The tap changer's shaft moves in steps of 36°, ten to a turn, and must be locked between them. A crank, thrown by springs, does the moving; you design the wheel it drives.

The crank's axis is 125 mm from the shaft's. It has a 16 mm roller, 13.8 mm long, on a 38.6 mm arm, and a locking drum 52 mm across on its own axis. The springs give it up to 25 Nm, so the roller pushes with about 650 N in mid-stroke. As the roller enters a slot they give at most 13 Nm.

The wheel sits on a hub flange 120 mm across, with a 77.96 mm spigot 2.5 mm high and five M8 threads on a 50 mm radius. At rest, seen from above, the direction to the crank lies 19.07° anticlockwise of a thread or of a point midway between two. Screw heads pass 13.5 mm above the flange's face at 93 mm radius and beyond. Oil at up to 90 °C; 300 a year.

Ten slots move the shaft and ten hollows between them lock it. The wheel takes a blow at every tap change and rubs on roller and drum, so it is 42CrMo4, milled from a turned ring.

It is 12 mm thick, which leaves 1.5 mm under the passing screw heads. The outside radius is 119.2 mm.

The slots are 16.7 mm wide, 0.7 mm more than the roller, and end 1.35 mm beyond its deepest point, so it never strikes the floor. The hollows have a 26.25 mm radius about the crank's axis, 0.25 mm more than the drum.

Between slot and hollow the rim narrows to 38.6 - 26.25 - 8.35 = 4.0 mm. The roller bends that tip as it enters, when its push runs nearly along the crank's arm and a small torque makes a large force. With the play in slot and hollow it can touch only 2.8 mm in, where the torque's lever is also 2.8 mm: if the shaft sticks, 13,000 / 2.8 = 4,600 N. The rim is then worst off 10 mm in, where it is 6.0 mm thick: 4,600 x 7.2 / 72 = 460 MPa. So the ring must be quenched and tempered before it is finish-turned and milled, as quenching warps it by more than the bore's 0.04 mm play on the spigot; 42CrMo4 of this thickness then yields at about 750 MPa. The blow of the moving crank comes on top and isn't in this sum.

The 78 mm bore centres on the spigot. The slots lie 1.07° off the directions of the screws, which puts a hollow opposite the crank at rest. But the wheel also fits upside down, and then holds the shaft 2 x 1.07 = 2.1° off its taps, enough to leave a vacuum switch partly open. So its upper face has the word TOP, engraved 5 mm high and 0.3 mm deep between two screw holes, which must be in sight when the screws go in. It is milled in one clamping with the slots and the screw holes, so that it can't come on the wrong face.

The model, in OpenSCAD:

```openscad
// Geneva wheel.

$fn = 96;

function xy(r, angle) = [r * cos(angle), r * sin(angle)];

// The angle between the sides a and b of a triangle.
function corner(a, b, opposite) = acos((a * a + b * b - opposite * opposite) / (2 * a * b));

function around(count, first = 0) = [for (k = [0 : count - 1]) first + 360 / count * k];

STEP = 36;
SHAFT_AT = 10.5;
MODULE = 3;
TEETH = 40;
INPUT_R = 134;
INPUT_AT = -169.5;
CRANK_R = 125;
CRANK_AT = INPUT_AT + corner(INPUT_R, CRANK_R, MODULE * TEETH);
GENEVA_T = 12;
GENEVA_ROLLER_D = 16;
LOCK_R = 26;
GENEVA_BOLTS = [for (a = around(5)) xy(50, a)];
GENEVA_ARM = CRANK_R * sin(STEP / 2);
GENEVA_R = norm([CRANK_R * cos(STEP / 2), GENEVA_ROLLER_D / 2]);

// The word TOP in strokes of a 0.6 mm cutter, 5 mm high over all.
MARK_W = 0.6;
MARK_DEPTH = 0.3;
MARK = [
    [[-6, 2.2], [-3, 2.2]], [[-4.5, 2.2], [-4.5, -2.2]],
    [[-1.5, -2.2], [-1.5, 2.2]], [[-1.5, 2.2], [1.5, 2.2]], [[1.5, 2.2], [1.5, -2.2]], [[1.5, -2.2], [-1.5, -2.2]],
    [[3, -2.2], [3, 2.2]], [[3, 2.2], [6, 2.2]], [[6, 2.2], [6, 0]], [[6, 0], [3, 0]]
];

// A slot with its end arcs centred on a and b.
module oblong(a, b, width) {
    hull()
        for (p = [a, b])
            translate(p) circle(d = width);
}

module geneva_wheel_blank() {
    difference() {
        circle(r = GENEVA_R, $fn = 360);
        circle(d = 78, $fn = 180);
    }
}

first = CRANK_AT - SHAFT_AT;

difference() {
    linear_extrude(height = GENEVA_T)
        difference() {
            geneva_wheel_blank();

            // locking arcs
            for (a = around(360 / STEP, first))
                translate(xy(CRANK_R, a)) circle(d = 2 * LOCK_R + 0.5);

            // roller slots
            for (a = around(360 / STEP, first + STEP / 2))
                oblong(xy(CRANK_R - GENEVA_ARM - 1, a), xy(CRANK_R + 5, a), GENEVA_ROLLER_D + 0.7);

            // bolt holes
            for (p = GENEVA_BOLTS)
                translate(p) circle(d = 8.5);
        }

    // the word TOP on the upper face, midway between two bolt holes
    rotate(180 / len(GENEVA_BOLTS))
        translate([50, 0, GENEVA_T - MARK_DEPTH])
            rotate(-90)
                linear_extrude(height = 1)
                    for (s = MARK)
                        oblong(s[0], s[1], MARK_W, $fn = 16);
}
```
